In the base of a robot arm, a bonded band of cables winds round a spool that turns with the arm. This part joins the spool's outer rim to its centre tube.

- Centre tube: aluminium, with a spigot 41.8 mm across and 3 mm long under a collar 44 mm across. The arm turns it by two flats near its top, which must face 40° and 220° from the cable ties, counter-clockwise seen from above.
- Rim: an aluminium wall of inside radius 68 and outside radius 70 mm. Its top edge has three notches, 10 mm wide and 3 mm deep, at 84°, 213° and 342° from the cable ties.
- The cables bear on the rim's outside, so nothing may stand out there.
- Cables enter below the part through a gap in the rim.
- The joints are permanent and reached from above.
- Load: about 0.6 N m of turning and 8 N of weight.
- Dry, dusty air; 300 a year.

The load is small: 0.6 N m at a radius of 68 mm is 9 N in all. What matters is that tube and rim end up concentric and can be joined for good. A flat disc does both, and flat work suits laser cutting at 300 a year without a tool.

The sheet is 5052 aluminium, which TIG welds to the aluminium tube and rim. It is 3 mm thick and so fills the notches flush with the rim's top.

The disc is 135.8 mm across, 0.1 mm clear of the rim all round. Its hole is 42 mm, for the 41.8 mm spigot. Three tabs, 9.8 mm wide, drop into the notches and fix the rim's angle to the disc. The round hole leaves the tube free to turn, so a jig must hold the tube's flats at 40° and 220° from the rim's ties until the welds are made. The tabs end at a radius of 69.5 mm, half a millimetre inside the face that the cables touch. Tumbling takes off the laser's burrs before welding.

CAD program (FreeCAD, mm):

```python
"""Spool web. TIG welded from above to the tube's collar and, at its tabs, to the rim."""

import math
import FreeCAD as App
import Part
from FreeCAD import Vector

LEAD = 0.5  # how far the tabs end inside the rim's outer face

SPOOL_R = 70
SEAT_T = 2
SPOOL_SPIGOT = 42
SPOOL_WEB_T, SPOOL_TAB_W, SPOOL_TAB_RAYS, SPOOL_TAB_PLAY = 3, 10, (84, 213, 342), 0.2


def spool_web_outline():
    r = SPOOL_R - SEAT_T - SPOOL_TAB_PLAY / 2
    tip = SPOOL_R - LEAD
    half = (SPOOL_TAB_W - SPOOL_TAB_PLAY) / 2
    foot = math.sqrt(r**2 - half**2)

    def at(ray, x, y):
        return App.Rotation(Vector(0, 0, 1), ray).multVec(Vector(x, y, 0))

    edges = []
    for ray, after in zip(SPOOL_TAB_RAYS, SPOOL_TAB_RAYS[1:] + SPOOL_TAB_RAYS[:1]):
        tab = [at(ray, foot, -half), at(ray, tip, -half), at(ray, tip, half), at(ray, foot, half)]
        edges += Part.makePolygon(tab).Edges
        middle = ray + (after - ray) % 360 / 2
        edges.append(Part.Arc(tab[-1], at(middle, r, 0), at(after, foot, -half)).toShape())
    return Part.Face(Part.Wire(edges))


web = spool_web_outline().extrude(Vector(0, 0, SPOOL_WEB_T))
web = web.cut(Part.makeCylinder(SPOOL_SPIGOT / 2, SPOOL_WEB_T + 2, Vector(0, 0, -1)))

result = web
Part.show(result)
```
